Two switches on a slide's body sense a small magnet on the carriage. The magnet needs a holder; 2,000 a year.

Datum: the carriage's side face, midway between two M3 threads that lie 10 mm apart along the stroke.
- Magnet: a neodymium block, 2 mm along the stroke, 4 mm high, standing 3 mm off the carriage. Its centre must be 3 mm below the screws. It is poled through its 2 mm, and the poles must face along the stroke.
- It is bonded to the carriage's face as well as to the holder.
- A fixed rail passes 3.5 mm from the carriage's face. From 9 mm below the screws downward it comes within 0.5 mm.
- M3 button heads are 1.65 mm high and 5.7 mm across.
- The holder must not draw the field away from the switches.
- Stops jolt the carriage up to 240 times a minute. Damp is likely.

With 3.5 mm of room and heads of 1.65 mm, a flat sheet is enough. At 1 mm thick, the heads end 2.65 mm out, 0.85 mm short of the rail. I cut it by laser from stainless 304, which is hardly magnetic and needs no coating.

The magnet stands in a window of 2.2 x 4.2 mm, centred 3 mm below the screws. Only its 2 mm side fits the narrow way, so the poles always face along the stroke. The window's edges take the jolts, so the glue doesn't carry them alone.

The outline is a rounded bar 17 x 7 mm round the two 3.4 mm holes, with a tongue that reaches 8 mm below the screws. That leaves 2.9 mm of metal under the window and 1 mm to the step in the rail. Radii of 0.5 mm ease the two inner corners.

CAD program (build123d, mm):

```python
"""Magnet plate. Flat on z = 0, with its origin midway between the screws. The window takes the magnet only with its 2 mm along the stroke; its 4 mm goes upright."""

import math
from build123d import *

TABLE_H = 29
GUIDE_Z = TABLE_H - 12
SIDE_PITCH, SIDE_Z = 10, 5  # the two screws: their pitch along the stroke, and their height above GUIDE_Z
GROOVE_Z = (22, 16)
M3_CLEAR_D = 3.4
MAGNET = (2, 4, 3)  # along the stroke, high, and off the carriage's side; poled along the stroke
MAGNET_Z = sum(GROOVE_Z) / 2 - GUIDE_Z  # midway between the switches: each sees 8 mT opposite it, and 2 mT at most from 4 away
HOLDER_T = 1
HOLDER_R = 3.5
HOLDER_DROP = 4.5
MAGNET_PLAY = 0.2

with BuildPart() as plate:
    with BuildSketch() as outline:
        SlotCenterToCenter(SIDE_PITCH, 2 * HOLDER_R)
        with Locations((0, -HOLDER_DROP / 2)):
            SlotCenterToCenter(HOLDER_DROP, 2 * HOLDER_R, rotation=90)
        fillet([v for v in outline.vertices() if math.dist((abs(v.X), v.Y), (HOLDER_R, -HOLDER_R)) < 0.01], HOLDER_T / 2)
        with GridLocations(SIDE_PITCH, 0, 2, 1):
            Circle(M3_CLEAR_D / 2, mode=Mode.SUBTRACT)
        with Locations((0, MAGNET_Z - SIDE_Z)):
            Rectangle(MAGNET[0] + MAGNET_PLAY, MAGNET[1] + MAGNET_PLAY, mode=Mode.SUBTRACT)
    extrude(amount=HOLDER_T)

result = plate.part
```
